- Holds a gauge cartridge over a V-notch on a robot's wrist joint. A dial gauge on the cartridge finds the notch when the axis is zeroed.
- Two joints of each robot have one: 800 a year.
- Datum: the notch's middle, on the surface that it is cut into.
- The cartridge has an M8 × 1 thread 8 mm long and a hexagon 11 mm across flats. The hexagon must rest 11 mm above the datum, on the notch's axis.
- The seat is on the other side of the joint: a flat face 3 mm above the datum, from about 43 to 74 mm away and 24 mm wide. It can be tapped.
- The surface under the cartridge rotates. On one of the two joints a collar turns with it: it starts 13.5 mm from the datum, on the side away from the seat, and stands at least 12 mm above the datum.
- Load: about 10 N from the dial gauge, which must not shift the reading by 0.01 mm.

The seat lies 3 mm above the notch's surface and the hexagon has to rest at 11 mm. A flat bar 8 mm thick closes that gap exactly, gives the cartridge its full thread, and passes 3 mm above the rotating part.

It overhangs the seat by some 43 mm. Taken as 20 mm wide, it bends under 10 N by 10 × 43³ / (3 × 210,000 × 853) = 0.0015 mm, well within the limit. Mild steel is stiff enough, and nothing here wears.

The bar is 82 mm long with corners rounded to 6 mm. It is laser-cut from S235; a jig then places the cartridge's thread and the two screw holes, 51 and 65 mm from it. Countersunk M5 screws leave the top flat and centre the bar on their cones. Tumbling and paint finish it.

The model, in FreeCAD:

```python
"""Gauge holder. The origin is on the cartridge's axis at the bar's underside, 3 mm above the datum; x points to the seat."""

import FreeCAD as App
import Part
from FreeCAD import Vector

CLEAR = {3: 3.4, 4: 4.5, 5: 5.5, 6: 6.6, 8: 9, 10: 11, 12: 13.5, 16: 17.5, 20: 22}
SUNK_HEAD = 2.24  # ISO 10642: head over thread

WRIST_GAUGE_M = 8
HOLDER_L, HOLDER_W, HOLDER_T, HOLDER_NOSE = 82, 20, 8, 9
HOLDER_SCREWS = ((51, 0), (65, 0))
HOLDER_SCREWS_M = 5


def bore(d, z0, z1, x=0, y=0):
    return Part.makeCylinder(d / 2, z1 - z0, Vector(x, y, z0))


def cleared(points, m, grip):
    """Clearance holes in the piece that the screws hold."""
    head = SUNK_HEAD * m / 2
    holes = []
    for x, y in points:
        holes.append(bore(CLEAR[m], -1, grip + 1, x, y))
        holes.append(Part.makeCone(0, head, head, Vector(x, y, grip - head)))
    return holes


holder = Part.makeBox(HOLDER_L, HOLDER_W, HOLDER_T, Vector(-HOLDER_NOSE, -HOLDER_W / 2, 0))
corners = [e for e in holder.Edges if e.BoundBox.ZLength > HOLDER_T / 2]
holder = holder.makeFillet(6, corners)
holder = holder.cut(bore(WRIST_GAUGE_M, 0, HOLDER_T))
for hole in cleared(HOLDER_SCREWS, HOLDER_SCREWS_M, HOLDER_T):
    holder = holder.cut(hole)

result = holder
Part.show(result)
```
